- Pushes a set of conical locking rings home, so that they grip a round arm in a centrifuge hub.
- Measured inward from the hub's face at the height of the arm's axis: a recess 281 mm in diameter and 29 mm deep, then a 224 mm bore to 71 mm. Above and below that height the cast face falls back by 1.2°, which makes 2.9 mm at the recess's edge.
- The locking rings, 200 × 224 × 38 mm, lie at the bottom of that bore, their near face at 33 mm. Only the inner ring, out to 217 mm diameter, stands at that face and is to be pressed.
- The arm through the middle is 199.96 mm in diameter. A 210 mm shoulder on it may rest at the hub's face, and screw heads on a counterweight come within 7 mm of that face, so nothing may stand out past the face's level at the arm's axis.
- Twelve M12 threads in the recess floor, on a 252 mm circle, the first at 15°. Each screw pulls 45 kN.
- The thrust must reach the locking rings before anything touches the recess floor.
- Twelve a year.

The twelve screws add up to 540 kN, which must cross from a 252 mm circle to a narrow ring just outside the arm. I turn the part from 42CrMo4 as a stiff flange with a short nose.

The nose is 223.7 mm outside, 200.3 mm inside and 7 mm long. From its chamfered inner edge out to 217 mm, it presses on 4,840 mm², at 112 MPa. The flange is 280 mm across and 26 mm thick; with the nose seated on the locking rings, it lies flush with the hub's face at the height of the arm's axis, stands 2.9 mm out of the sloping face at top and bottom, and keeps 3 mm from the recess floor. That gap is the travel for tightening.

The screw heads sink into counterbores 20 mm wide and 13 mm deep, so they stay clear of the counterweight's screws. This leaves 13 mm of steel under each head.

CAD program (CadQuery, mm):

```python
"""Pressure ring."""

import cadquery as cq

CLEAR = {3: 3.4, 4: 4.5, 5: 5.5, 6: 6.6, 8: 9, 10: 11, 12: 13.5, 16: 17.5, 20: 22, 24: 26, 30: 33}
CLAMP, CLAMP_SCREWS = (200, 224, 38), (12, 252, 15)  # screws: count, pitch circle, start angle
PRESSER_D = 280
PRESSER_T = 26
PRESSER_NOSE = 7
PRESSER_BORE = (20, 13)
CHAMFER = 1

outer = PRESSER_D / 2
nose = (CLAMP[1] - 0.3) / 2
inner = (CLAMP[0] + 0.3) / 2
bottom = -PRESSER_T - PRESSER_NOSE
count, pcd, start = CLAMP_SCREWS

# Half section as points (radius, z)
half_section = [
    (nose - CHAMFER, bottom),
    (nose, bottom + CHAMFER),
    (nose, -PRESSER_T),
    (outer - CHAMFER, -PRESSER_T),
    (outer, -PRESSER_T + CHAMFER),
    (outer, -CHAMFER),
    (outer - CHAMFER, 0),
    (inner + CHAMFER, 0),
    (inner, -CHAMFER),
    (inner, bottom + CHAMFER),
    (inner + CHAMFER, bottom),
]

result = (
    cq.Workplane("XZ")
    .polyline(half_section)
    .close()
    .revolve(360, (0, 0), (0, 1))
    .copyWorkplane(cq.Workplane("XY"))
    .polarArray(pcd / 2, start, 360, count)
    .cboreHole(CLEAR[12], *PRESSER_BORE)
)
```
